Six of these tie the two sides of a chest together at the front, one under each full-width drawer, which makes 12,000 a year. Each fits between two drawer tracks that are 18 mm high and 810 mm apart, and may not stand above or below them, because drawers pass close by. At each end two 8 mm dowels project 23 mm from the track, at its mid-height, 12 and 34 mm behind the front face. The tracks carry the drawers; this part keeps the sides at their distance and acts as the stop when a drawer is pushed shut. The front of the drawer above covers its upper 10 mm. Hands and clothes pass over it when a drawer is out.

Since no drawer runs on it, this piece needs neither hardwood nor wax. Pine is stiff enough to tie the sides, and it is cheap for a part that stays mostly hidden.

It is 810 mm long and 18 mm high, flush with the tracks. A depth of 45 mm leaves 7 mm of wood behind the rear dowel hole. The 8 mm holes lie at mid-height, with 5 mm of wood above and below. They are 24 mm deep for 23 mm of dowel, so the shoulders close before a dowel touches bottom.

Both front edges are rounded to 3 mm, for hands and clothes. That leaves a flat 12 mm high on the face, and the drawer front still meets 7 mm of it when it shuts.

The strip is nosed on the moulder, crosscut and bored at both ends. It is symmetrical, so it can't be fitted upside down.

The part in OpenSCAD (millimetres):

```openscad
// Rail. The drawer fronts shut against its face.

$fn = 96;

OPENING = 850;
RAIL_W = 45;
RAIL_T = 18;
RUNNER_W = 20;
NOSE_R = 3;
RELIEF = 0.5;
// from a rail, through the runner and this far into the side
RAIL_DOWEL = 8;
RAIL_DOWEL_L = 60;
RAIL_DOWEL_IN = 17;
RAIL_DOWELS = [12, 34];
HANDS = [-1, 1];  // left, right
RAIL_L = OPENING - 2 * RUNNER_W;
RAIL_DOWEL_HOLE = RAIL_DOWEL_L - RAIL_DOWEL_IN - RUNNER_W + 2 * RELIEF;
eps = 0.01;

module rail_profile() {
    hull() {
        for (z = [-1, 1])
            translate([NOSE_R, z * (RAIL_T / 2 - NOSE_R)])
                circle(r = NOSE_R);
        translate([NOSE_R, -RAIL_T / 2])
            square([RAIL_W - NOSE_R, RAIL_T]);
    }
}

module dowel_holes(s) {
    for (y = RAIL_DOWELS)
        translate([s * RAIL_L / 2, y, 0])
            rotate([0, -s * 90, 0])
                translate([0, 0, -eps])
                    cylinder(d = RAIL_DOWEL, h = RAIL_DOWEL_HOLE + eps);
}

module rail() {
    difference() {
        rotate([90, 0, 90])
            linear_extrude(height = RAIL_L, center = true)
                rail_profile();
        for (s = HANDS)
            dowel_holes(s);
    }
}

rail();
```
